- A visible trim strip on a window cleaning robot's white shell, through which warm air leaves; 120,000 a year.
- Datum: the niche floor is z 0; x runs along the strip from its middle, y across from the robot's centre line.
- It drops into a niche with x ±47.15 and y up to 45.45. The niche's inner side bows from y 35.85 at the ends to 34.25 in the middle.
- The niche floor is 2 mm thick, with an air slot of 52 x 5.6 mm centred on y 40.2 and two 2.8 mm holes at (±38, 40).
- Air: about 0.2 l/s each. Fingers must stay out.
- It may rise 17 mm above the floor.
- Metallic colour; outdoor use, 5 to 40 °C; never taken off again.

A painted trim piece in these numbers is an ABS moulding. It is a hollow cap with 1.4 mm walls, so that the visible face has no thick spots to sink, and it leaves 0.15 mm of play round the niche.

Nineteen holes of 1.8 mm stand over the air slot in staggered rows of ten and nine. They are too small for a finger and give 48 mm², so 0.2 l/s leaves at about 4 m/s. The stagger keeps 1.3 mm of plastic between neighbours. All holes run straight up through the curved face, so the tool needs no slides.

As it never comes off, two 2.6 mm pegs pass the floor and are heat-staked into heads 4.6 mm across. Above the floor each peg is 3.2 mm across or more, which makes a shoulder on the 2.8 mm hole for the stake to pull against.

A solid peg would meet the 1.4 mm face about 3.6 mm thick, where a rib should have 0.8 mm at most. The face would sink there, and metallic paint shows it. So each peg is a cross of two ribs, 0.8 mm thick at the face and 0.7 mm at the floor. They taper by a quarter of a degree a side right to the peg's end, so that it leaves the mould. The tail below the floor has a section of about 2.9 mm², so it is moulded 5.7 mm long to fill the head's 16.6 mm³; a solid one would need 3.1 mm.

CAD program (CadQuery, mm):

```python
"""Vent strip, drawn as staked in place; staked = False gives it as moulded. The niche floor lies at z 58.5 here."""

import math
import cadquery as cq

THIN = 2  # the niche floor
DRAFT = 1
FINE_DRAFT = 0.6  # the strip's sides
OVAL = (75, 900, 300)
STRIP_L, STRIP_CORNER, STRIP_WALL = 94, 2, 1.4
STRIP_OUTER, STRIP_INNER, STRIP_INNER_END = 45.3, 34.4, 36
STRIP_CROWN = [(33, 72.4), (37, 73.6), (41.5, 70.8), (44.2, 66.5), (46, 61.5)]  # (y, z) at its middle
STRIP_ARCH, STRIP_EDGE_R = 450, 1.2
VENT_D, VENT_PITCH, VENT_ROWS = 1.8, 5.5, [(42.2, 10), (40.8, 9)]  # each row's y and count
Z_NICHE = 58.5  # the floor that a strip stands on
PEG_X, PEG_Y, PEG_D, PEG_HEAD_D, PEG_HEAD_H = 38, 40, 2.6, 4.6, 1  # heat-staked pegs
PEG_RIB, PEG_RIB_DRAFT = 0.84, 0.25  # each peg is a cross of two ribs; this thickness at z 75 leaves 0.8 at the face and 0.7 at the floor
PEG_TAIL = 5.7  # below the floor, as moulded; it fills the head


def rod(at, z0, z1, d):
    return cq.Workplane(origin=(*at, z0)).circle(d / 2).extrude(z1 - z0)


def arched(section, summit, radius, half_l):
    """The section, closed on the YZ plane, swung both ways about an axis along Y."""
    axis_z, angle = summit - radius, math.degrees(math.asin(half_l / (radius - summit)))
    return section.revolve(2 * angle, (0, axis_z), (1, axis_z)).rotate((0, 0, axis_z), (0, 1, axis_z), -angle)


def strip_plan(grow=0.0, inset=0.0):
    """The strip's outline; inset is what the draft takes off all round."""
    x = STRIP_L / 2 + grow
    sag = STRIP_INNER_END - STRIP_INNER
    radius = (x**2 + sag**2) / (2 * sag)
    x -= inset
    inner = STRIP_INNER - grow + inset
    inner_end = STRIP_INNER - grow + radius - math.sqrt((radius - inset) ** 2 - x**2)
    outer = STRIP_OUTER + grow - inset
    return (
        cq.Sketch()
        .arc((-x, inner_end), (0, inner), (x, inner_end))
        .segment((x, outer))
        .segment((-x, outer))
        .close()
        .assemble()
        .vertices()
        .fillet(max(STRIP_CORNER + grow, 0.8) - inset)
        .reset()
    )


def strip_form(depth=0.0):
    """A vent strip as a solid lump: its outside, or what lies depth inside it."""
    crown = cq.Edge.makeSpline([cq.Vector(y, z, 0) for y, z in STRIP_CROWN])
    points = [crown.positionAt(k / 8) + crown.tangentAt(k / 8).cross(cq.Vector(0, 0, 1)) * depth for k in range(9)]
    section = (
        cq.Workplane("YZ")
        .spline([(p.x, p.y) for p in points])
        .lineTo(points[-1].x, Z_NICHE - 5)
        .lineTo(points[0].x, Z_NICHE - 5)
        .close()
    )
    root = Z_NICHE - bool(depth)
    h = OVAL[0] - root
    top = strip_plan(-depth, h * math.tan(math.radians(FINE_DRAFT)))
    form = (
        cq.Workplane(origin=(0, 0, root))
        .placeSketch(strip_plan(-depth), top.moved(cq.Location((0, 0, h))))
        .loft(ruled=True)
        .intersect(arched(section, OVAL[0], STRIP_ARCH, STRIP_L / 2 + 2))
    )
    if not depth:
        form = form.faces(">Z").edges().fillet(STRIP_EDGE_R)
    return form


staked = True

under = Z_NICHE - THIN
tail = 0 if staked else PEG_TAIL
corner = (PEG_RIB + PEG_D) / 2

post_h = OVAL[0] - Z_NICHE
post_r = (PEG_D + 0.6) / 2
post = cq.Solid.makeCone(
    post_r,
    post_r + post_h * math.tan(math.radians(DRAFT)),
    post_h,
    cq.Vector(PEG_X, PEG_Y, Z_NICHE),
    cq.Vector(0, 0, 1),
)

# four corners are cut away, and leave the cross
notch_z = under - tail - 1
notch_h = OVAL[0] - notch_z
notch_w = PEG_D + 2 * notch_h * math.tan(math.radians(PEG_RIB_DRAFT))
notches = (
    cq.Workplane(origin=(PEG_X, PEG_Y, notch_z))
    .rarray(2 * corner, 2 * corner, 2, 2)
    .rect(notch_w, notch_w)
    .extrude(notch_h, taper=PEG_RIB_DRAFT)
)

peg = (
    cq.Workplane(obj=post)
    .intersect(strip_form(STRIP_WALL / 2))
    .union(rod((PEG_X, PEG_Y), under - tail, Z_NICHE, PEG_D))
    .cut(notches)
)
if staked:
    peg = peg.union(rod((PEG_X, PEG_Y), under - PEG_HEAD_H, under, PEG_HEAD_D))

strip = strip_form().cut(strip_form(STRIP_WALL)).union(peg).union(peg.mirror("YZ"))
for y, count in VENT_ROWS:
    vents = (
        cq.Workplane(origin=(0, y, Z_NICHE))
        .rarray(VENT_PITCH, 1, count, 1)
        .circle(VENT_D / 2)
        .extrude(OVAL[0] - Z_NICHE)
    )
    strip = strip.cut(vents)

result = strip
```
